Between a blower's main bearing and its nearest air wheel, this ring turns with the 8 mm shaft at up to 25,300 rpm, passes on the shaft nut's 3,750 N, and helps to keep blast dust out of the bearing. Measured from the face of the bearing's inner ring, which is 12.5 mm across, a fixed PTFE sealing washer of 11.8 mm bore lies at 0.5 to 1 mm, the bracket's wall with its 14 mm hole ends at 3.5 mm, and the wheel's 0.8 mm aluminium disc, backed on its far side by a 24 mm face, starts at 8.5 mm. Turning parts must stay 1 mm clear of the bracket, and 200,000 are needed a year.

Three jobs share this part: carrying the clamp force, running in the seal and throwing dust away. Its two end faces must be parallel or they would bend the shaft, and at this volume a press die gives that and the stepped shape without turning. Hence sintered steel.

The hub is 12 mm across, which fits on the bearing's inner ring without touching the outer one and stretches the PTFE lip by 0.2 mm. With an 8.05 mm bore its section is 62 mm², so the nut's pull makes 3,750 / 62 = 60 MPa.

The hub needs a lead-in for the seal: a square 12 mm edge would meet a bore of 11.8 mm, and could push the lip ahead of it and pinch it against the inner ring, which would tilt the clamped faces. So the outer edge of that end has a 0.3 mm x 45° chamfer. It enters at 11.4 mm, is back to 12 mm before the lip's place at 0.5 mm, and still leaves an end face of 51.2 mm², or 3,750 / 51.2 = 73 MPa.

At the wheel end a flange 24 mm across matches the face on the disc's other side, so the thin disc is gripped evenly. The flange is 4 mm thick, which leaves 1 mm to the bracket. It also covers the 14 mm hole, and its rim runs at 2,649 x 0.012 = 32 m/s, so dust is flung outwards before it reaches the lip.

The model, in build123d:

```python
"""Inner spacer. Its flange runs 1 from the bracket, and slings dust away from the seal."""

from build123d import *

SHAFT_D = 12
BEARING_W = 7
MAIN_SHOULDER = 57
IMPELLER_Z = 72.5
SPACER_R = 12
SPACER_BORE = 8.05
SPACER_FLANGE = 4
SEAL_LEAD_IN = 0.3  # opens the seal's lip, and ends before the lip's place at 0.5
UP = (Align.CENTER, Align.CENTER, Align.MIN)
DOWN = (Align.CENTER, Align.CENTER, Align.MAX)
INNER_SPACER_LONG = IMPELLER_Z - MAIN_SHOULDER - BEARING_W

with BuildPart() as spacer:
    Cylinder(SHAFT_D / 2, INNER_SPACER_LONG, align=UP)
    chamfer(spacer.edges().group_by(Axis.Z)[0], SEAL_LEAD_IN)
    with Locations((0, 0, INNER_SPACER_LONG)):
        Cylinder(SPACER_R, SPACER_FLANGE, align=DOWN)
    Hole(SPACER_BORE / 2)

result = spacer.part
```
